Eight spring contacts in an RJ45 socket need a holder that spaces them, guides their free tips and fixes them for soldering. Origin: centre of the plug face, rear toward −y, z up; mm.

Contacts: pitch 1.016, section 0.46 × 0.45. They widen to 0.62 at a loop whose underside is at z −6.225, ahead of y −4.8, and at a barb near y −10.3. Tails leave at z −3.05 and −1.35 in turn; free tips end at y −9.1, z −2.0. Each presses down with up to 2.3 N.

Board: front face y −11.4, 1.6 thick, with two 1.0 holes at x ±5.1, z −3.3.

Metal housing: hollow 11.9 wide at the rear (y −17.1), floor there at z −7.1 and rising 0.6° toward the front, ledges above z −3.9 outside |x| 4.6, front wall at y −1.0. The plug stops at y −8.6.

The housing's sides have grooves, open to the rear and 3.2 high behind y −8.9, with floors at x ±6.54 by the board. Two earthing strips, 0.2 thick, stand in them, inner faces x ±6.31, centred on z 0.5. Hold them against the housing behind y −8.9.

It works at up to 60 °C near live contacts. Make 500,000 a year.

It must insulate, resist flame and take fine slits, so it is moulded in PA6 V0. It draws upward off its tray, and a rear slide forms the comb's slits. Where they run on through the tray they are open at the top, so the upper half of the mould forms them there.

The tray's underside follows the housing's 0.6° floor, so the contacts' 18 N (8 × 2.3) goes into metal and the tray isn't left to bend. Its rails reach z −4.1, 0.2 under the ledges.

A comb from y −8.6 to −10.6 guides the tips and meets the plug. Its slits are 0.56 wide: free for the 0.46 contact, tight on the 0.62 barb. Around the loops they open to 0.65, which still leaves 0.37 of wall between neighbours.

Feet rest on the board. Two square dowels, 1.2 over the corners, crush into its 1.0 holes and hold the carrier for soldering. Wings at the sides reach 0.2 past the earthing strips' faces, so they crush on assembly and clamp the strips.

CAD program (FreeCAD, mm):

```python
"""Carrier."""

from math import radians, tan
import FreeCAD as App
import Part
from FreeCAD import Vector

WALL, PLAY = 1.0, 0.1
DRAFT = 0.6
PORT_Y = -8.6
PITCH = 1.016
ROOM_X = 5.95
ROOM_Z = 7.1
GROOVE_Z = 0.5
LEDGE_X = 4.6
LEDGE_Z = -3.9
EAR_Y = -17.1
SEAM = 0.02
BOARD_Y = -11.4
BOARD_T = 1.6
CORE_X = ROOM_X - 2 * PLAY
CORE_Z = ROOM_Z - 2 * PLAY
CONTACT_W = 0.46
CONTACT_T = 0.45
LOOP_W = 0.62
LOOP_LEG = 0.8
LEG_Z = -6.0
LOOP_Y = -3.4
TAIL_LOW = -3.05
TAIL_HIGH = -1.35
CONTACTS = [((n - 3.5) * PITCH, TAIL_HIGH if n % 2 else TAIL_LOW) for n in range(8)]   # pins 1 to 8
TRAY_Z, COMB_Y, COMB_BACK, COMB_TOP, SLIT_W = LEG_Z - CONTACT_T / 2, PORT_Y, -10.6, 1.7, CONTACT_W + PLAY
CARRIER_X = CORE_X - PLAY
DOWELS, DOWEL_D = [(5.1, -3.3), (-5.1, -3.3)], 1.0
FINGER_T = 0.2
FINGER_PATH = [(6.41, BOARD_Y + 0.05), (6.41, -8.6), (5.78, -4.0), (6.12, -1.3)]   # an earthing strip's middle line in x, y
WING_X, WING_Y, WING_H, CRUSH = FINGER_PATH[0][0] - FINGER_T / 2, COMB_Y - 0.3, 0.6, 0.2


def prism(points, sweep):
    """A closed outline, extruded along a vector."""
    return Part.Face(Part.makePolygon(points + [points[0]])).extrude(sweep)


def mirrored(half):
    """An outline that is symmetric about u = 0."""
    return half + [(-u, v) for u, v in reversed(half)]


def comb():
    """The carrier's upright wall, before its slits: it keeps the springs apart and stops the plug."""
    inset = (COMB_TOP - TRAY_Z) * tan(radians(DRAFT))
    # A wedge narrows along y, so it is made lying down and then stood up
    wedge = Part.makeWedge(
        -CARRIER_X, TRAY_Z, -COMB_Y, -COMB_Y + inset, -CARRIER_X + inset,
        CARRIER_X, COMB_TOP, -COMB_BACK, -COMB_BACK - inset, CARRIER_X - inset,
    )
    return wedge.rotated(Vector(0, 0, 0), Vector(1, 0, 0), 90)


front, rail_z = -WALL - 0.25, LEDGE_Z - 2 * PLAY

# Tray that lies on the body's drafted floor, comb, rails that slide under the body's ledges, and feet on the board
sole = [(y, SEAM - ROOM_Z + (y - EAR_Y) * tan(radians(DRAFT))) for y in (COMB_BACK, front)]
tray = sole + [(front, TRAY_Z + 0.5), (COMB_BACK, TRAY_Z + 0.5)]
carrier = prism([Vector(-CARRIER_X, y, z) for y, z in tray], Vector(2 * CARRIER_X, 0, 0))
parts = [comb()]
rail = [(COMB_BACK, -CORE_Z), (front, -CORE_Z), (front, rail_z), (COMB_BACK + WALL, rail_z), (COMB_BACK + WALL, -2.5), (BOARD_Y, -2.5), (BOARD_Y, rail_z), (COMB_BACK, rail_z)]
for s in (1, -1):
    parts.append(prism([Vector(s * LEDGE_X, y, z) for y, z in rail], Vector(s * (CARRIER_X - LEDGE_X), 0, 0)))

# Wings that crush against the earthing strips and clamp them in their grooves; square dowels, whose corners crush in the board
wing = [(WING_X + CRUSH, COMB_BACK), (WING_X + CRUSH, WING_Y - 0.6), (WING_X - PLAY, WING_Y)]
parts.append(prism([Vector(x, y, GROOVE_Z - WING_H / 2) for x, y in mirrored(wing)], Vector(0, 0, WING_H)))
dowel_side = (DOWEL_D + CRUSH) / 2 ** 0.5
dowel_l = BOARD_T - PLAY
for x, z in DOWELS:
    corner = Vector(x - dowel_side / 2, BOARD_Y - dowel_l, z - dowel_side / 2)
    parts.append(Part.makeBox(dowel_side, dowel_l, dowel_side, corner))
carrier = carrier.multiFuse(parts).removeSplitter()

# A slit for each contact, wider at its loop
slit_h = TAIL_HIGH + SLIT_W / 2 - TRAY_Z
for width, length in ((SLIT_W, -BOARD_Y), (LOOP_W + 0.03, LOOP_LEG - LOOP_Y + 0.6)):
    carrier = carrier.cut(
        [Part.makeBox(width, length, slit_h, Vector(x - width / 2, -length, TRAY_Z)) for x, _ in CONTACTS]
    )

result = carrier.removeSplitter()
Part.show(result)
```
